The sloping front of a robot's lid closes on three edges of the hull, over the batteries. A seal is wanted between them that keeps out steady rain and survives frequent opening.

The seat is one flat plane. Datum: the crease where the slope begins, on the centreline, measuring down the slope.

- Both hull sides give a seat 6 mm wide, with outer faces at ±172 mm, from the crease to 325 mm.
- Across the front, a strip between the sides gives a seat from 315 to 325 mm.
- The closed lid lies parallel to the seat, 2 mm above it. Its folded lips hang 1 mm outside the hull.
- Behind the crease, separate seals carry on along the level part of both sides.
- 30 a year.

Three edges in one plane call for one flat U, so neither front corner has a joint. It is 344 mm wide and follows the hull's outer faces without standing out, since the lid's lips pass 1 mm away.

The foam is 3 mm thick and the gap is 2 mm, so the lid squeezes it by a third.

The band is 9 mm wide throughout. That covers all but 1 mm of the front strip. On the sides, 6 mm rests on the plate and 3 mm overhangs inward. The inner corners have a 3 mm radius, so they don't start a tear when the lid is lifted.

Both legs end 0.5 mm short of the crease, where the level seals butt against them. The ends are cut square but the seats meet at 15 degrees, so the seals touch only at the foot. Unfilled, each joint opens to 0.8 mm at the top of the free foam, and to 0.6 mm at the height of the closed lid, and rain can pass there. So both wedges are filled with flexible sealant, level with the foam. It sets before the lid is first closed, so that it doesn't stick to the lid. A laser cuts the U from sheet, so no die is needed for 30 a year.

The part in build123d (millimetres):

```python
"""Nose gasket."""

import math
from build123d import *

X = Vector(1, 0, 0)
Y = Vector(0, 1, 0)
Z = Vector(0, 0, 1)
HULL_X = 172
NOSE_Y = -458
CREASE_Y = -145
SLOPE = 15
GASKET = 2
NOSE_SEAL = 9


def outline(*corners):
    """A face through corners (x, y), or (x, y, radius) where they are round."""
    with BuildSketch() as face:
        Polygon(*[c[:2] for c in corners], align=None)
        for c in corners:
            if len(c) > 2 and c[2]:
                fillet(face.vertices().sort_by_distance((c[0], c[1], 0))[0], c[2])
    return face.sketch


def prism(face, axis, ends, mode=Mode.ADD):
    """Extrudes a face between two places on an axis; it is drawn in (y, z) for X, (x, z) for Y and (x, y) for Z."""
    plane = Plane.YZ.offset(min(ends)) if axis is X else Plane.XZ.offset(-max(ends)) if axis is Y else Plane.XY.offset(min(ends))
    with BuildSketch(plane) as section:
        add(face)
    extrude(section.sketch, abs(ends[1] - ends[0]), mode=mode)


NOSE_L = (CREASE_Y - NOSE_Y) / math.cos(math.radians(SLOPE))
NOSE_SILL_Y = (-NOSE_L - 1, NOSE_SEAL - NOSE_L)

half = [(HULL_X, -NOSE_L), (HULL_X, -0.5), (HULL_X - NOSE_SEAL, -0.5), (HULL_X - NOSE_SEAL, NOSE_SILL_Y[1], 3)]
with BuildPart() as gasket:  # the wedges between its square ends and the level seals are filled with sealant, which is not drawn
    prism(outline(*half, *[(-c[0], *c[1:]) for c in half[::-1]]), Z, (0, GASKET + 1))

result = gasket.part
```
